In a robot's wrist, two belts each end on a shaft 10 mm across. Please design the driven pulley that both shafts take. Heights are along the shaft from the joint's centre.

- Seat: a steel shoulder at 76, 16 mm across on one shaft and 22 on the other. The shaft ends at 89.5.
- Key: 3 mm wide, 12 mm long with round ends, 1.2 mm proud, from 76.3 to 88.3.
- An M4 screw with a 45 mm washer clamps the pulley at 90.
- Belt: HTD 5M, 10 mm wide, from 79 to 89. The motor's pulley has 25 teeth and guides both belt edges. The ratio is 1.2.
- Cover bosses stand 58 mm from the axis; the cover's inside is at 96.
- Peak torque is 4.6 N m, reversing, at up to 5,000 rpm.

The yearly number is 600.

A ratio of 1.2 from 25 teeth gives 30 teeth, 46.6 mm across the tips. The shaft leaves just 14 mm between shoulder and washer, so the pulley is a plain disc without a hub.

The key is the most loaded place. Peak torque gives 4.6 / 0.005 = 920 N on 9 × 1.2 = 10.8 mm², or 85 MPa. 6061-T6 bears that, and it keeps the fast-turning mass small. The keyway is 1.4 mm deep and runs right through.

The toothed lane takes 12 of the 14 mm and leaves the belt 1 mm on each side. The other 2 mm are a 52.6 mm rim on the inner side, which keeps the belt off the wrist. The outer side has no rim, because the motor's pulley already guides the belt; the belt slips on from there and the grooves are milled from there, up to the rim. Groove mouths have 0.5 mm radii. The blank is turned.

The model, in FreeCAD:

```python
"""Wrist pulley."""

import math
import FreeCAD as App
import Part
from FreeCAD import Vector

BELT_PITCH = 5
PITCH_LINE = 0.57
WRIST_TEETH = 30
PULLEY_GROOVE = 3.2
PULLEY_GROOVE_H = 2.1
PULLEY_TIP_R = 0.5
PULLEY_RIM = 2
BELT_LANE = (18, 30)  # from a small servo's flange face
FORK_HALF = 60
STUB_D, STUB_KEY, STUB_KEY_PROUD = 10, 3, 1.2
PULLEY_Z = (FORK_HALF + BELT_LANE[0] - PULLEY_RIM, FORK_HALF + BELT_LANE[1])


def polar(r, angle):
    return Vector(r * math.cos(math.radians(angle)), r * math.sin(math.radians(angle)), 0)


def pitch_r(teeth):
    return teeth * BELT_PITCH / (2 * math.pi)


def tip_r(teeth):
    return pitch_r(teeth) - PITCH_LINE


def pulley_profile(teeth, bore, z0, z1):
    """Teeth over the lane, and a rim on one side of them."""
    tip, inner = tip_r(teeth), z0 + PULLEY_RIM
    rim, hole = tip + 3, bore / 2
    points = [
        (hole + 0.5, z1), (tip - 0.3, z1), (tip, z1 - 0.3), (tip, inner),
        (rim - 0.4, inner), (rim, inner - 0.4), (rim, z0 + 0.4), (rim - 0.4, z0),
        (hole + 0.5, z0), (hole, z0 + 0.5), (hole, z1 - 0.5),
    ]
    return Part.Face(Part.makePolygon([Vector(r, 0, z) for r, z in points + points[:1]]))


def tooth_gap(teeth):
    """An HTD 5M groove: the centres of its round root and of the radius that leads from it to the land on its +Y side, and the angle at which that land begins."""
    root = Vector(tip_r(teeth) - PULLEY_GROOVE_H + PULLEY_GROOVE / 2, 0, 0)
    lip_r, span = tip_r(teeth) - PULLEY_TIP_R, PULLEY_GROOVE / 2 + PULLEY_TIP_R
    land = math.degrees(math.acos((root.x**2 + lip_r**2 - span**2) / (2 * root.x * lip_r)))
    return root, polar(lip_r, land), land


def groove(teeth, z0, z1):
    root, lip, land = tooth_gap(teeth)
    inward = (root - lip).normalize()
    outer = polar(tip_r(teeth) + 2, land)
    start = polar(tip_r(teeth), land)
    middle = lip + (polar(1, land) + inward).normalize() * PULLEY_TIP_R
    end = lip + inward * PULLEY_TIP_R
    bottom = root - Vector(PULLEY_GROOVE / 2, 0, 0)

    def opposite(p):
        return Vector(p.x, -p.y, p.z)

    sides = [
        Part.LineSegment(outer, start),
        Part.Arc(start, middle, end),
        Part.Arc(end, bottom, opposite(end)),
        Part.Arc(opposite(end), opposite(middle), opposite(start)),
        Part.LineSegment(opposite(start), opposite(outer)),
        Part.LineSegment(opposite(outer), outer),
    ]
    face = Part.Face(Part.Wire([side.toShape() for side in sides]))
    face.translate(Vector(0, 0, z0))
    return face.extrude(Vector(0, 0, z1 - z0))


def keyway(width, to, z0, z1):
    return Part.makeBox(to, width, z1 - z0, Vector(0, -width / 2, z0))


wheel = pulley_profile(WRIST_TEETH, STUB_D, *PULLEY_Z).revolve(Vector(0, 0, 0), Vector(0, 0, 1), 360)
gap = groove(WRIST_TEETH, PULLEY_Z[0] + PULLEY_RIM, PULLEY_Z[1])
wheel = wheel.cut([gap.rotated(Vector(0, 0, 0), Vector(0, 0, 1), i * 360 / WRIST_TEETH) for i in range(WRIST_TEETH)])
wheel = wheel.cut(keyway(STUB_KEY, STUB_D / 2 + STUB_KEY_PROUD + 0.2, *PULLEY_Z))

result = wheel.removeSplitter()
Part.show(result)
```
